A fault counter is read through the locked door of an outdoor cabinet, about 70 mm behind it. Design the clear pane.

- It lies outside the door over an opening of 175 x 90 mm, whose middle is the datum.
- A steel frame, 223 x 138 mm outside, holds it from the front. A foam gasket, 3 mm thick when free, lies behind it.
- Frame and door are held 5 mm apart by four sleeves of 7 mm diameter, at 99.5 mm left and right and 57 mm above and below. The foam should be squeezed by a third.
- Cabinet and frame are stainless steel.
- Weather from -40 to +40 °C, rain, and knocks in service. After an electrical fault the air inside may pass 120 °C for some minutes.
- Needed: 200 a year.

Polycarbonate takes knocks that would break glass, and it can be drilled and routed from sheet, which suits 200 a year without a mould. Sunlight turns plain polycarbonate yellow and brittle, so the sheet must be a UV-protected grade, with a protected face outwards.

The thickness follows from the gap. Foam squeezed by a third takes 2 of the 5 mm, and the pane takes the other 3.

The pane covers the frame's full 223 x 138 mm, so it is held and sealed over 24 mm all round the opening.

Polycarbonate grows about 48 millionths per kelvin more than stainless steel. Over the 199 mm between the side holes, 100 K of warming gives 199 x 0.000048 x 100 = 0.96 mm, or 0.48 mm at each end. The holes are therefore 8 mm for the 7 mm sleeves: 0.5 mm of room all round. A close hole would press on the sleeves and could crack the pane. Between each hole and the outer edge 8 mm of material remains.

120 °C is not far below the point where polycarbonate softens, so the pane belongs in the fault test.

The part in CadQuery (millimetres):

```python
"""Window pane."""

import cadquery as cq

CORNER_R = 4
WINDOW_W = 175
WINDOW_H = 90
WINDOW_STUD_OUT = 12
PANE_T, WINDOW_RIM = 3, 24  # gasket, pane and frame lie on the door's outside
PANE_HOLE = 8
WINDOW_STUDS = [(s * (WINDOW_W / 2 + WINDOW_STUD_OUT), 0) for s in (-1, 1)] + [(0, s * (WINDOW_H / 2 + WINDOW_STUD_OUT)) for s in (-1, 1)]

pane = (
    cq.Workplane("XY")
    .rect(WINDOW_W + 2 * WINDOW_RIM, WINDOW_H + 2 * WINDOW_RIM)
    .extrude(PANE_T)
    .edges("|Z")
    .fillet(CORNER_R)
    .faces(">Z")
    .workplane(origin=(0, 0, PANE_T))
    .pushPoints(WINDOW_STUDS)
    .hole(PANE_HOLE)
)

result = pane
```
